A cover closes the servo bay under a UAV's wing and carries the servo, so that both come out together. Datum: middle of the bay, midway between the servo's ears and level with its output axis, which runs along x at y −5.5; x outboard, y forward, z up, mm.

- Recess in the wing: 39.6 by 35.6, tapering outboard to a point at x 34.5, with round ears at the screws. The cover seats against a ledge at z −6; the wing's skin lies at z −8.
- Inside the ledge the bay is 34 wide in y.
- Fixing: 2.2 tapping screws from below at x 0, y ±20.5.
- Servo: case 23 (y) by 12 (z). Its ears rest on a face at x 7.6, with screws along x at y ±14, z 0.
- The servo's arm pulls fore and aft with up to 21 N at z 16.
- Outdoors, up to 40 °C in the sun. Two per aircraft, 40 a year.

The pull of 21 N acts 23 mm above the cover's outer face, a tipping moment of about 490 N mm. The two screws stand 41 mm apart along the same direction, so they answer it directly with 12 N each. A plain plate of 1.2 mm is therefore enough, with no rim.

Two lugs rise from it, one at each end of the servo's case. They are 6 mm thick, which gives the ear screws their full thread, and 5 mm wide, filling the space between the case and the bay's wall. They stand to z 3.2, just above the screws.

I print it from PETG filament on its outer face, lugs up. That needs no supports, leaves the visible side smooth, and costs no tool for 40 pieces. PETG also keeps its shape in a sunlit wing better than PLA. The outline follows the recess with 0.3 mm to spare all round.

CAD program (FreeCAD, mm):

```python
"""Aileron servo cover."""

import FreeCAD as App
import Part
from FreeCAD import Vector

PILOT = 1.7
CLEAR = 2.4
BOSS = 6
SERVO_L = 23
SERVO_HOLES = 28
COVER_T, COVER_LUG = 1.2, 6
AILERON_BAY = dict(u=19.5, v=17.5, ear=7.6, screws=41, face=7.2, point=34.2)
X = Vector(1, 0, 0)
Z = Vector(0, 0, 1)


def about(middle, size):
    return middle - size / 2, middle + size / 2


def block(x, y, z):
    """A box between the given faces."""
    corner = Vector(min(x), min(y), min(z))
    return Part.makeBox(abs(x[1] - x[0]), abs(y[1] - y[0]), abs(z[1] - z[0]), corner)


def bosses(spots, along, d, length):
    """Cylinders that start at the spots."""
    return [Part.makeCylinder(d / 2, length, spot, along) for spot in spots]


def outline(z, *points):
    corners = [Vector(x, y, z) for x, y in points]
    return Part.Face(Part.makePolygon(corners + corners[:1]))


def slot(z, length, width):
    """A slot along Y, with its length between the centres of its ends."""
    r, v = width / 2, length / 2
    return Part.Face(Part.Wire([
        Part.LineSegment(Vector(r, -v, z), Vector(r, v, z)).toShape(),
        Part.Arc(Vector(r, v, z), Vector(0, v + r, z), Vector(-r, v, z)).toShape(),
        Part.LineSegment(Vector(-r, v, z), Vector(-r, -v, z)).toShape(),
        Part.Arc(Vector(-r, -v, z), Vector(0, -v - r, z), Vector(r, -v, z)).toShape(),
    ]))


def bay_plate(bay, thickness):
    """With an ear for each of the cover's screws."""
    u, v, z = bay["u"], bay["v"], -bay["face"]
    plate = outline(z, (-u, -v), (u, -v), (bay["point"], -1.5), (bay["point"], 1.5), (u, v), (-u, v))
    ears = slot(z, bay["screws"], BOSS + 1)
    return plate.extrude(Z * thickness).fuse(ears.extrude(Z * thickness))


def cover_screws(bay):
    return [Vector(0, v, -bay["face"]) for v in about(0, bay["screws"])]


bay = AILERON_BAY

cover = bay_plate(bay, COVER_T)
lugs = [
    block((bay["ear"] - COVER_LUG, bay["ear"]), (side * (SERVO_L / 2 + 0.2), side * (bay["v"] - 0.8)), (-bay["face"], 3.2))
    for side in (-1, 1)
]
cover = cover.multiFuse(lugs).removeSplitter()
holes = bosses([Vector(bay["ear"], v, 0) for v in about(0, SERVO_HOLES)], -X, PILOT, COVER_LUG)
holes += bosses(cover_screws(bay), Z, CLEAR, COVER_T)
cover = cover.cut(holes)

result = cover
Part.show(result)
```
